One of two arms that hold a round ball tray out from a robot's rear frame. This one is on the left, seen toward the front.

Datum: the tray's axis at the underside of its floor. The tray is 428 mm across outside, with an upright wall 81 mm high and a floor 4 mm thick. The frame offers a slot 10.3 mm wide and 35.3 mm high, 150 mm to the left and centred 41 mm up. It opens 214 mm behind the axis and ends 292 mm behind it. Two M4 bolts cross it, 243 and 275 mm behind. Two M4 screws come down through the floor, 150 mm to the left, one 90 mm ahead of the axis and one 115 mm behind.

The arm carries 15 N at the tray's axis, three times that on a bump. Two a year.

The arm has to grip a curved wall, reach under a floor and end in a straight bar. At two a year I print that as one piece in PA12 powder, with no tooling and no joints.

The bar is 10 x 35 mm, 0.3 mm under the slot each way, and its rear end is chamfered by 1 mm to enter. At the slot's mouth a bump gives 45 N × 214 mm = 9.6 N m. Over 2,040 mm³ that is 4.7 MPa, low for this nylon.

Where the bar meets the tray it spreads into a saddle, 6 mm thick and 46 mm wide, curved to the wall. The saddle hooks 8 mm under the tray's edge, so the weight rests on it and not only on screws. From there a rib 10 mm wide and 20 mm deep runs forward under the floor to 110 mm past the axis. It takes both screws and stiffens the thin floor.

The weakest place is the saddle between rib and bar, where its 6 mm alone carry the tray. A bump gives 45 N × 157 mm = 7.1 N m there. The saddle measures 60 mm along its curve, so if all of that works, the section is 360 mm³ and the stress 20 MPa. But bar and rib are only 10 mm wide and meet it near one end. If half of it works, the stress is 39 MPa, and this nylon breaks at about 45. That is too little for an arm that is bumped again and again, so as drawn I don't pass it.

It must get a web under the bar, in line with the rib: 10 mm thick, 30 mm back from the saddle and down to the rib's underside. That ends 191 mm behind the axis, 23 mm short of the slot. At the web's middle a bump gives 45 N × 176 mm = 7.9 N m. Over the web's own 1,500 mm³ that is 5.3 MPa, about the same as in the bar. The program below doesn't have the web yet.

The model, in build123d:

```python
"""Far tray arm."""

import math
from functools import cache
from build123d import *

Y = Vector(0, 1, 0)
Z = Vector(0, 0, 1)
ORIGIN = Vector(0, 0, 0)
UP = (Align.CENTER, Align.CENTER, Align.MIN)
CLEAR = {3: 3.4, 4: 4.5, 5: 5.5}
BOWL_X = -89
BOWL_Z = 517
BOWL_D = 428
BOWL_H = 81
ARM_Y, ARM_Z, ARM_T, ARM_H, ARM_REAR, ARM_BOLTS = 150, 558, 10, 35, -380, (-364, -332)
RIB_H, RIB_FRONT, RIB_SCREWS, SADDLE_T = 20, 110, (-115, 90), 6  # under the floor, from the bowl's middle


def toward(at, way, x=None):
    """A place whose z points that way."""
    return Plane(Vector(at), x_dir=x, z_dir=way).location


def rod(at, way, d, length, mode=Mode.ADD):
    with Locations(toward(at, way)):
        Cylinder(d / 2, length, align=UP, mode=mode)


def bore(at, way, d, depth):
    rod(at, way, d, depth, Mode.SUBTRACT)


def brick(x, y, z, mode=Mode.ADD):
    with Locations((sum(x) / 2, sum(y) / 2, sum(z) / 2)):
        Box(abs(x[1] - x[0]), abs(y[1] - y[0]), abs(z[1] - z[0]), mode=mode)


def tray_arm(side):
    """About the bowl's axis; z = 0 is the underside of its floor."""
    y, z, r = side * ARM_Y, ARM_Z - BOWL_Z, BOWL_D / 2
    wall = -math.sqrt(r * r - ARM_Y * ARM_Y)
    with BuildPart() as piece:
        with BuildSketch(Plane.XY.offset(-RIB_H)):  # saddle on the wall
            Circle(r + SADDLE_T)
            with Locations((-r, y - side * 14)):
                Rectangle(r, 46, mode=Mode.INTERSECT)
        extrude(amount=RIB_H + z + ARM_H / 2)
        brick((ARM_REAR - BOWL_X, wall), (y - ARM_T / 2, y + ARM_T / 2), (z - ARM_H / 2, z + ARM_H / 2))
        bore(ORIGIN, Z, BOWL_D + 0.1, BOWL_H)
        bore(ORIGIN, -Z, BOWL_D - 16, RIB_H)
        brick((wall, RIB_FRONT), (y - ARM_T / 2, y + ARM_T / 2), (-RIB_H, 0))
        chamfer(piece.faces().sort_by(Axis.X)[0].edges(), 1)
        for x in ARM_BOLTS:
            bore((x - BOWL_X, y - ARM_T, z), Y, CLEAR[4], 2 * ARM_T)
        for x in RIB_SCREWS:
            bore((x, y, 0), -Z, CLEAR[4], RIB_H)
    return piece.part


@cache
def make_far_tray_arm():
    return tray_arm(1)


result = make_far_tray_arm()
```
